Turning body of a robot arm, carrying its first two joints. Datum: swivel axis at the floor; x sideways, y forward, z up, in mm.

- Swivel reducer, from below: flange 250 seats at z 252, body 200 rises 20, 16 M8 on 232.
- Gear, 144 across, z 287 to 305. Its motor stands at y −90, z 333: spigot 80, four M6 on 100.
- Fixed cable tube, 50 across, to z 340; shaft seal 72 × 8.
- Shoulder axis y 150, z 505. Reducer flange 244 seats at x 96, body 200 × 38, 12 M10 on 224. Motor face x 28, spigot 110, four M8 on 145.
- Stop post, 36 across, 60 deep from x 96, at y 82, z 360: 17 kN.
- Plate below, top at z 200, with a stop track out to radius 188. The turret pushes its loose dog, radius 152 to 176, top z 222.
- Both gear rooms hold grease.
- Splash guard: three brackets on the deck, two M6 each, at x ±74, y −77 and −97, and at y −66, x −101.5 and −121.5. Its front sheet takes two M6 at x 2.5 and 28.5, y 297, z 505.
- Leads: a bracket on the deck, two M6 at x 117, y −63 and −83, and a post, one M6 at x −78, y −16.
- Peaks: shoulder 2,695 N m, swivel 1,950 N m.
- The 290 kg robot hangs from two M16 eyes here.
- 400 yearly.

Two reducer seats must stand square to each other under 2,695 N m. One grey iron sand casting, bored after casting, does that without a bolted joint between them.

The lower part is a round gear case with an 11 mm wall and a 19 mm deck for the motor. A pedestal rises from it to the shoulder drum, where a 21 mm wall parts motor and reducer. The motors' threads are blind in both walls, so grease cannot leave along the screws.

Twelve M10 at about 27 kN hold the shoulder reducer by friction: 12 × 27,000 × 0.12 × 0.112 = 4,350 N m.

A skirt of 190 mm radius hangs to 4 mm above the plate and covers the stop track. The lug inside it that pushes the dog is cored, to avoid a heavy lump. Its 12 mm floor takes the push.

The eyes' threads stand on a pad at z 640, 40 mm to each side of the shoulder axis. Seats have 3 mm of stock, more or less where they slope for draft: the deck has 5.5 mm at the middle and 1.6 mm at its sides.

The part in CadQuery (millimetres):

```python
"""Turret."""

import math
import cadquery as cq

SHOULDER_Y, SHOULDER_Z = 150, 505
STOCK = 3  # on cast faces that are machined
DRAFT = 1.5
LEAD = 0.5  # lead-in on bores and spigots
PITCH = {6: 1, 8: 1.25, 10: 1.5, 16: 2}
SEAT_ROOM = 1.5  # behind a reducer
POINT, JIG_POINT = 140, 118  # drill points on the mill and in a jig
MARK_D, MARK_DEPTH = 3, 3  # two drilled marks meet at the zero of each axis, and tell the encoder its turn


def on_x(x, y=0, z=0, way=1):
    return cq.Plane((x, y, z), (0, way, 0), (way, 0, 0))


def on_y(y, x=0, z=0, way=1):
    return cq.Plane((x, y, z), (-way, 0, 0), (0, way, 0))


def on_z(z, x=0, y=0, way=1):
    return cq.Plane((x, y, z), (1, 0, 0), (0, 0, way))


def turned_over(plane):
    return cq.Plane(plane.origin, plane.xDir, plane.zDir * -1)


def polar(r, angle):
    return r * math.cos(math.radians(angle)), r * math.sin(math.radians(angle))


def radial(r, angle, height=0):
    """The plane that touches a round body from outside."""
    return cq.Plane((*polar(r, angle), height), (0, 0, 1), (*polar(1, angle), 0))


def ring(d, n, start=0):
    return [polar(d / 2, start + 360 * k / n) for k in range(n)]


# servo motors
SHOULDER_SERVO_SPIGOT, SHOULDER_SERVO_CIRCLE, SHOULDER_SERVO_FLANGE = 110, 145, 12
MAIN_SERVO_SPIGOT, MAIN_SERVO_CIRCLE, MAIN_SERVO_FLANGE = 80, 100, 10  # IEC 60072 flange FF100

# reducers
SWIVEL_GEAR_BODY, SWIVEL_GEAR_FLANGE, SWIVEL_GEAR_OUT = 200, 24, 55
SHOULDER_GEAR_BODY, SHOULDER_GEAR_FLANGE, SHOULDER_GEAR_OUT, SHOULDER_GEAR_BACK = 200, 26, 56, 38

BASE_H = 180
DISC_T = 20
DISC_RECESS = 3
DISC_TOP = BASE_H + DISC_T
SWIVEL_Z = DISC_TOP - DISC_RECESS + SWIVEL_GEAR_OUT
SWIVEL_SEAT = on_z(SWIVEL_Z, way=-1)
SKIRT_R, SKIRT_Z, SKIRT_TOP = 190, 204, 262
CASE_R, DECK_UNDER, DECK_Z, DECK_EDGE = 150, 314, 333, 10
LEDGE_Z = 276
TUBE_D = 50
TUBE_SEAL_D, TUBE_SEAL_H = 72, 8
MODULE = 2
WHEEL_TEETH = 70
PINION_TEETH = 20
SWIVEL_MOTOR = on_z(DECK_Z, 0, -MODULE * (WHEEL_TEETH + PINION_TEETH) / 2)
DOG_AT = 90
SKIRT_LUG_R, SKIRT_LUG_HALF = 156, 8
SKIRT_LUG_FLOOR, SKIRT_LUG_POCKET = 12, (38, 22)  # the lug is cored to a floor, which takes the dog's push, and two cheeks
HUB_X = 152
SHOULDER_R, SHOULDER_X0 = 128, -12
SHOULDER_SEAT_X = HUB_X - SHOULDER_GEAR_OUT
SHOULDER_SEAT = on_x(SHOULDER_SEAT_X, SHOULDER_Y, SHOULDER_Z)
SHOULDER_MOTOR = on_x(28, SHOULDER_Y, SHOULDER_Z)
MOTOR_PAD_R, SHOULDER_WALL = 86, 21
STOP_R = 160
STOP_ANGLE = 245
STOP_D = 36
STOP_DEPTH = 60
STOP_AT = SHOULDER_Y + polar(STOP_R, STOP_ANGLE)[0], SHOULDER_Z + polar(STOP_R, STOP_ANGLE)[1]
STOP_MOUTH = on_x(SHOULDER_SEAT_X, *STOP_AT)
STOP_FLOOR = on_x(SHOULDER_SEAT_X - STOP_DEPTH, *STOP_AT)
STOP_GRIP, STOP_CLEAR, STOP_HEAD = 45, 11, 17  # M10
STOP_SUNK = SHOULDER_SEAT_X - STOP_DEPTH - STOP_GRIP - SHOULDER_X0
LIFTING_FACE = on_z(640, 42, SHOULDER_Y)
LIFTING_PAD_X, LIFTING_PAD_L = (-9, 64), 124
GUARD_T = 1.5
GUARD_X0 = -195
GUARD_BACK, GUARD_FRONT = -170, 298
BRACKET_T = 6
BRACKET_HOLES = (72, 92)
BRACKET_SPOTS = [
    *[(x, GUARD_BACK + GUARD_T / 2 + r) for x in (-74, 74) for r in BRACKET_HOLES],
    *[(GUARD_X0 + GUARD_T + r, -66) for r in BRACKET_HOLES],
    *[(117, DECK_EDGE - 1 - r) for r in BRACKET_HOLES],
]
GUARD_LUG_Y, GUARD_LUG_X, GUARD_LUG_W = GUARD_FRONT - GUARD_T / 2, (-9, 40), 30  # a lug on the turret, behind the splash guard's front sheet
GUARD_LUG_FACE = on_y(GUARD_LUG_Y, sum(GUARD_LUG_X) / 2, SHOULDER_Z)
CLIP_LEGS = 2.2
CLIP_POST = 70

# face, spots, thread, length, grip and, where the thread runs right through, the wall
THREADS = [
    (LIFTING_FACE, [(0, 40), (0, -40)], 16, 27, 0),
    (SWIVEL_SEAT, ring(232, 16, 11.25), 8, 40, SWIVEL_GEAR_FLANGE),
    (SWIVEL_MOTOR, ring(MAIN_SERVO_CIRCLE, 4, 45), 6, 20, MAIN_SERVO_FLANGE),
    (on_z(DECK_Z), [(-100, -28), (80, -28)], 8, 10, 0, DECK_Z - DECK_UNDER),  # grease in and out
    (SHOULDER_SEAT, ring(224, 12, 15), 10, 40, SHOULDER_GEAR_FLANGE),
    (turned_over(SHOULDER_MOTOR), ring(SHOULDER_SERVO_CIRCLE, 4, 45), 8, 22, SHOULDER_SERVO_FLANGE),
    (turned_over(SHOULDER_MOTOR), ring(150, 2, 90), 8, 10, 0, SHOULDER_WALL),
    (GUARD_LUG_FACE, [(-13, 0), (13, 0)], 6, 8, GUARD_T),
    (on_z(DECK_Z), [(-78, -16)], 6, 80, CLIP_POST + CLIP_LEGS),  # for the leads of axes 1 and 2
    (on_z(DECK_Z), BRACKET_SPOTS, 6, 14, BRACKET_T),
]


def corners(points):
    """Each corner (x, y) or (x, y, radius) as its arc's start, middle and end; a sharp corner as its point."""
    out = []
    for before, at, after in zip([points[-1], *points], points, [*points[1:], points[0]]):
        p = cq.Vector(at[0], at[1], 0)
        if len(at) < 3:
            out.append([p])
            continue
        a = (cq.Vector(before[0], before[1], 0) - p).normalized()
        b = (cq.Vector(after[0], after[1], 0) - p).normalized()
        half = a.getAngle(b) / 2
        leg = at[2] / math.tan(half)
        out.append([p + a * leg, p + (a + b).normalized() * (at[2] / math.sin(half) - at[2]), p + b * leg])
    return out


def outline(points, plane):
    """A closed wire on the plane from its corners."""
    bends = corners(points)
    wire = cq.Workplane(plane).moveTo(bends[0][-1].x, bends[0][-1].y)
    for bend in [*bends[1:], bends[0]]:
        wire = wire.lineTo(bend[0].x, bend[0].y)
        if len(bend) == 3:
            wire = wire.threePointArc((bend[1].x, bend[1].y), (bend[2].x, bend[2].y))
    return wire.close()


def turned(profile, plane=cq.Plane.XY()):
    """Revolves the corners (radius, height) about the plane's normal."""
    return outline(profile, cq.Plane(plane.origin, plane.xDir, plane.yDir * -1)).revolve(360, (0, 0, 0), (0, 1, 0))


def drafted(profile, low, high):
    """A pattern's body: widest on the YZ plane, with draft toward both ends."""
    back, front = [cq.Workplane("YZ").placeSketch(profile).extrude(end, taper=DRAFT) for end in (low, high)]
    return back.union(front)


def seat(plane, d, depth, lead=LEAD):
    """A bore into the face, with its lead-in."""
    return turned([(0, -depth), (d / 2, -depth), (d / 2, -lead), (d / 2 + lead, 0), (0, 0)], plane)


def faced_disc(plane, d):
    """The stock on a round seat."""
    return cq.Workplane(plane).circle(d / 2).extrude(3 * STOCK)


def faced_oblong(plane, w, h, x=0, y=0):
    """The stock on an oblong seat."""
    return cq.Workplane(plane).center(x, y).rect(w, h).extrude(3 * STOCK)


def tapped(face, spots, m, length, grip, through=0):
    r, core = m / 2, (m - PITCH[m]) / 2
    thread = through or math.ceil(length - grip + 1.5 * PITCH[m])
    if through:
        floor = [(0, -thread)]
    else:
        drilled = thread + math.ceil(1.6 * PITCH[m])
        floor = [(0, -drilled - core / math.tan(math.radians(POINT / 2))), (core, -drilled), (core, -thread)]
    hole = turned([*floor, (r, -thread), (r, 0), (0, 0)]).val()
    return cq.Workplane(face).pushPoints(spots).eachpoint(lambda spot: hole.moved(spot), True)


def blind_hole(plane, d, depth):
    """With the point of the jig's drill."""
    return turned([(0, -depth - d / 2 / math.tan(math.radians(JIG_POINT / 2))), (d / 2, -depth), (d / 2, 1), (0, 1)], plane)


TUBE_HOLE = TUBE_D + 4
SWIVEL_LAND = 270
PEDESTAL = [(44, 258), (150, 258), (262, 450), (44, 450)]
PEDESTAL_POCKET = [(122, 345, 8), (178, 345, 8), (196, 374, 5), (122, 368, 8)]


def turret_skin():
    x1 = SHOULDER_SEAT_X + STOCK
    case = turned([(0, SKIRT_Z - STOCK), (SKIRT_R, SKIRT_Z - STOCK), (SKIRT_R, SKIRT_TOP, 8), (CASE_R, SKIRT_TOP + 7, 6), (CASE_R, DECK_Z + 8), (0, DECK_Z + 8)])
    roof = [(-CASE_R - 5, DECK_Z + 1.5), (0, DECK_Z + 5.5), (CASE_R + 5, DECK_Z + 1.5), (CASE_R + 5, DECK_Z + 20), (-CASE_R - 5, DECK_Z + 20)]
    side = (
        cq.Sketch()
        .polygon([*PEDESTAL, PEDESTAL[0]])
        .push([(SHOULDER_Y, SHOULDER_Z)])
        .circle(SHOULDER_R + 2)
        .reset()
        .clean()
        .vertices(cq.selectors.BoxSelector((0, 400, -1), (300, 460, 1)))
        .fillet(40)
        .reset()
    )
    guard_lug = (
        cq.Sketch()
        .push([(GUARD_LUG_Y + STOCK - 16, SHOULDER_Z)])
        .rect(32, GUARD_LUG_W)
        .reset()
        .vertices()
        .fillet(4)
        .reset()
    )
    lifting_pad = (
        cq.Sketch()
        .push([(SHOULDER_Y, LIFTING_FACE.origin.z + STOCK - 20)])
        .rect(LIFTING_PAD_L, 40)
        .reset()
        .vertices()
        .fillet(3)
        .reset()
    )
    return (
        case.cut(cq.Workplane("XZ").polyline(roof).close().extrude(200, both=True))
        .union(drafted(side, SHOULDER_X0, x1).faces("<X or >X").edges().fillet(2.5))
        .cut(outline(PEDESTAL_POCKET, on_x(x1 + 1)).extrude(10 - (x1 + 1), taper=DRAFT))
        .union(drafted(guard_lug, *GUARD_LUG_X))
        .union(drafted(lifting_pad, *LIFTING_PAD_X))
    )


def turret_gear_room():
    spigot = SWIVEL_GEAR_BODY / 2 - STOCK
    room = turned([(0, 160), (SKIRT_R - 9, 160), (SKIRT_R - 9, SKIRT_TOP - 8, 5), (132, SKIRT_TOP - 4, 4), (130, SWIVEL_Z - STOCK), (spigot, SWIVEL_Z - STOCK), (spigot, LEDGE_Z), (CASE_R - 11, LEDGE_Z, 6), (CASE_R - 11, DECK_UNDER, 6), (0, DECK_UNDER)])
    motor_bore = cq.Workplane(SWIVEL_MOTOR).circle(MAIN_SERVO_SPIGOT / 2 - STOCK).extrude(30, both=True)
    tube_bore = cq.Workplane(on_z(DECK_UNDER - 5)).circle(TUBE_HOLE / 2 - STOCK).extrude(DECK_Z + 30 - (DECK_UNDER - 5))
    lug = [polar(r, DOG_AT + 180 + way * SKIRT_LUG_HALF) for r, way in ((SKIRT_LUG_R, 1), (SKIRT_LUG_R, -1), (SKIRT_R - 3, -1), (SKIRT_R - 3, 1))]
    lug_body = outline([(*corner, 3) for corner in lug[:2]] + lug[2:], on_z(SKIRT_Z - STOCK)).extrude(SKIRT_TOP - SKIRT_Z + STOCK)
    lug_core = (
        cq.Workplane(radial(SKIRT_R - 9, DOG_AT + 180, SKIRT_Z + SKIRT_LUG_FLOOR + SKIRT_LUG_POCKET[0] / 2))
        .rect(*SKIRT_LUG_POCKET)
        .extrude(-36)
        .edges("|Y")
        .fillet(5)
        .faces("|Y")
        .edges()
        .fillet(4)
    )
    return room.union(motor_bore).union(tube_bore).cut(lug_body).union(lug_core)


def turret_shoulder_room():
    spigot, bore = SHOULDER_GEAR_BODY / 2 - STOCK, SHOULDER_SERVO_SPIGOT / 2 - STOCK
    return turned([(0, -80), (112, -80), (112, 1, 8), (MOTOR_PAD_R - 1, 1), (MOTOR_PAD_R - 3, -STOCK), (bore, -STOCK), (bore, SHOULDER_WALL), (spigot, SHOULDER_WALL, 5), (spigot, 115), (0, 115)], SHOULDER_MOTOR)


def make_turret():
    turret = turret_skin().cut(turret_gear_room()).cut(turret_shoulder_room())
    # axis 1: reducer seat, seal seat, motor seat
    turret = (
        turret.cut(faced_disc(on_z(SKIRT_Z, way=-1), 2 * SKIRT_R + 10))
        .cut(faced_disc(SWIVEL_SEAT, SWIVEL_LAND))
        .cut(seat(SWIVEL_SEAT, SWIVEL_GEAR_BODY, LEDGE_Z - SWIVEL_Z + 1))
        .cut(seat(on_z(DECK_UNDER, way=-1), TUBE_SEAL_D, TUBE_SEAL_H + 0.5))
        .cut(cq.Workplane(on_z(DECK_UNDER)).circle(TUBE_HOLE / 2).extrude(DECK_Z + 10 - DECK_UNDER))
        .cut(faced_oblong(on_z(DECK_Z), 310, 170, 0, DECK_EDGE - 85))
        .cut(seat(SWIVEL_MOTOR, MAIN_SERVO_SPIGOT, DECK_Z - DECK_UNDER + 1))
    )
    # axis 2: reducer seat and motor seat
    turret = (
        turret.cut(faced_oblong(SHOULDER_SEAT, 270, 302, 0, -16))
        .cut(seat(SHOULDER_SEAT, SHOULDER_GEAR_BODY, SHOULDER_GEAR_BACK + SEAT_ROOM))
        .cut(faced_disc(turned_over(SHOULDER_MOTOR), 2 * MOTOR_PAD_R))
        .cut(seat(turned_over(SHOULDER_MOTOR), SHOULDER_SERVO_SPIGOT, SHOULDER_WALL + 1))
        .cut(faced_oblong(GUARD_LUG_FACE, 60, GUARD_LUG_W + 10))
        .cut(faced_oblong(LIFTING_FACE, LIFTING_PAD_X[1] - LIFTING_PAD_X[0] + 4, LIFTING_PAD_L + 4, sum(LIFTING_PAD_X) / 2 - LIFTING_FACE.origin.x))
    )
    for bolts in THREADS:
        turret = turret.cut(tapped(*bolts))
    # the stop's socket, and its screw from behind
    r, wide, top = STOP_CLEAR / 2, STOP_HEAD / 2, STOP_GRIP + STOP_SUNK + 1
    return (
        turret.cut(seat(STOP_MOUTH, STOP_D + 0.02, STOP_DEPTH))
        .cut(turned([(0, 0), (r, 0), (r, STOP_GRIP), (wide, STOP_GRIP), (wide, top), (0, top)], turned_over(STOP_FLOOR)))
        .cut(blind_hole(radial(SKIRT_R, 15, SKIRT_Z + 6), MARK_D, MARK_DEPTH))
    )


result = make_turret()
```
